- Holds an RFID floor-tag reader under the nose of a driverless tugger.
- Datum: underside of the nose's steel base plate, above the reader's centre.
- Reader: 140 mm across the vehicle, 50 mm along it, 24 mm high, 0.2 kg. Its top face must lie 17.3 mm below the datum, which sets its reading height.
- Two M4 screws come up through the reader, 55 mm to each side of its centre, and reach 6 mm above its top face.
- A ballast plate on the same underside is cut away round the reader: 84 mm to each side, 28 mm to the rear, open to the front.
- The reader is changed from below, with no access from above.
- Splashes and dust from the floor. Yearly need: 200.

With no hand above it, the bracket must hold its own nuts. Self-clinching M4 nuts are pressed into 5.4 mm holes, 55 mm each side of the middle, and the screws then go in from below.

The shape is a shallow channel of 3 mm S235, laser cut and bent twice. Its web lies on the reader, and its two legs stand up 17.3 mm to the base plate and are welded there. The legs' height alone sets the reading height, so no shims are needed.

Over the legs it is 148 mm wide, 4 mm more than the reader on each side. That leaves 10 mm to the ballast plate for the weld. Along the vehicle 36 mm is enough for a reader of 0.2 kg, and leaves another 10 mm behind it.

The model, in OpenSCAD:

```openscad
// Reader bracket: x runs forward, z up. The origin is the middle of the reader's top face, 17.3 mm below the base plate's underside.

$fn = 96;

SHEET = 3.04;
HEAVY = 12.7;
NUT_HOLE = 5.4;  // for M4 self-clinching nuts
FLOOR_T = HEAVY;  // thickness of the nose's base plate
SLOT_LOW = 90;  // height of that plate's top above the ground
READER = [50, 140, 24];
READER_Z = 36;
READER_SCREW_Y = 55;
WIDTH = 36;
eps = 0.01;

half = READER[1] / 2 + 4;
high = SLOT_LOW - FLOOR_T - READER_Z - READER[2];

module drill(places, d, depth) {
    for (p = places)
        translate(p - [0, 0, depth + eps])
            cylinder(d = d, h = depth + 2 * eps);
}

// A rectangle standing on y = 0, with its lower corners rounded.
module trough(half_width, height, r) {
    hull() {
        for (side = [-1, 1])
            translate([side * (half_width - r), r])
                circle(r);
        translate([-half_width, r])
            square([2 * half_width, height - r]);
    }
}

// The section of the bent sheet, with inside radius r.
module folded(t, r) {
    difference() {
        trough(half, high, r + t);
        translate([0, t])
            trough(half - t, high - t + eps, r);
    }
}

difference() {
    rotate([90, 0, 90])
        linear_extrude(WIDTH, center = true)
            folded(SHEET, SHEET);
    drill([for (side = [-1, 1]) [0, side * READER_SCREW_Y, SHEET]], NUT_HOLE, SHEET);
}
```
